This part closes the front of a battery box on a spraying machine and helps to carry the tank above. Heights are from the underside of the box's tray, widths from the centreline.

- The tray is 456 mm wide and butts against this part's rear face.
- Removable side doors have their inner faces at 231 mm each side.
- Two lids have their undersides at 208.5 mm. Each hooks onto an M5 shoulder screw at 140 mm and is locked by an M5 screw from the front at 212 mm, all at 196 mm height.
- The tank's trough, 236 mm wide, rests here on a 7.5 mm rubber edge strip, with its underside at 204.5 mm.
- A cable grommet needs an 82 x 34 mm opening with 8 mm corners, centred at 150 mm.
- Loads: 1,500 N down from the tank in a jolt, and 515 N forward from two batteries.
- Damp and chemicals; 150 a year.

Everything here lies in one plane, so a flat laser-cut plate of 3 mm S235 does it, welded to the tray and powder coated with the chassis.

It is 461 mm wide, which leaves the doors 0.5 mm a side, and 207 mm high, 1.5 mm under the lids. A notch 242 mm wide and 9 mm deep gives the trough 3 mm each side. Its floor at 198 mm lets the 7.5 mm strip stand about a millimetre proud of the tank's resting height, so the rubber is always squeezed. The tank's 1,500 N spreads over some 228 mm of edge, only 2.2 MPa.

The shoulder screws stay in place, so their holes are tapped M5 straight into the plate. The locking screws come out at every battery change, so they get 6.4 mm holes for pressed-in steel nuts.

The part in CadQuery (millimetres):

```python
"""Front bulkhead. z is the height above the ground, with the underside of the tray at 135; y = 0 is the rear face."""

import cadquery as cq

PLATE = 3
FLOOR_Z = 135
BOX_HALF = 234
BOX_TOP = 342
LID_STUD_X, LID_SCREW_X, LID_SCREW_Z = 140, 212, 331  # each lid slides onto one shoulder screw here and one at the box's rear, and one screw at the front locks it
NOTCH_HALF = 121
NOTCH_ZS = (317.5, 333)
DUCT = (82, 34)
DUCT_Z = 285
CLINCH_HOLE = 6.4
SIDES = (-1, 1)


def plate(half_width, bottom, top, radius):
    """A plate ahead of y = 0, with its two lower corners round."""
    return (
        cq.Workplane("XY", origin=(0, 0, bottom))
        .box(2 * half_width, PLATE, top - bottom, centered=(True, False, False))
        .edges("|Y and <Z")
        .fillet(radius)
    )


notch_z = NOTCH_ZS[1]
nut_xs = (-LID_SCREW_X, LID_SCREW_X)

edge = BOX_HALF - PLATE - 0.5
part = plate(edge, FLOOR_Z, BOX_TOP, 2 * PLATE).cut(plate(NOTCH_HALF, notch_z, BOX_TOP, PLATE))

duct = (
    cq.Workplane("XZ", origin=(0, 0, DUCT_Z))
    .rect(*DUCT)
    .extrude(-PLATE)
    .edges("|Y")
    .fillet(8)
)
studs = (
    cq.Workplane("XZ")
    .pushPoints([(side * LID_STUD_X, LID_SCREW_Z) for side in SIDES])
    .circle(5 / 2)
    .extrude(-PLATE)
)
nuts = (
    cq.Workplane("XZ")
    .pushPoints([(x, LID_SCREW_Z) for x in nut_xs])
    .circle(CLINCH_HOLE / 2)
    .extrude(-PLATE)
)

result = part.cut(duct).cut(studs).cut(nuts)
```
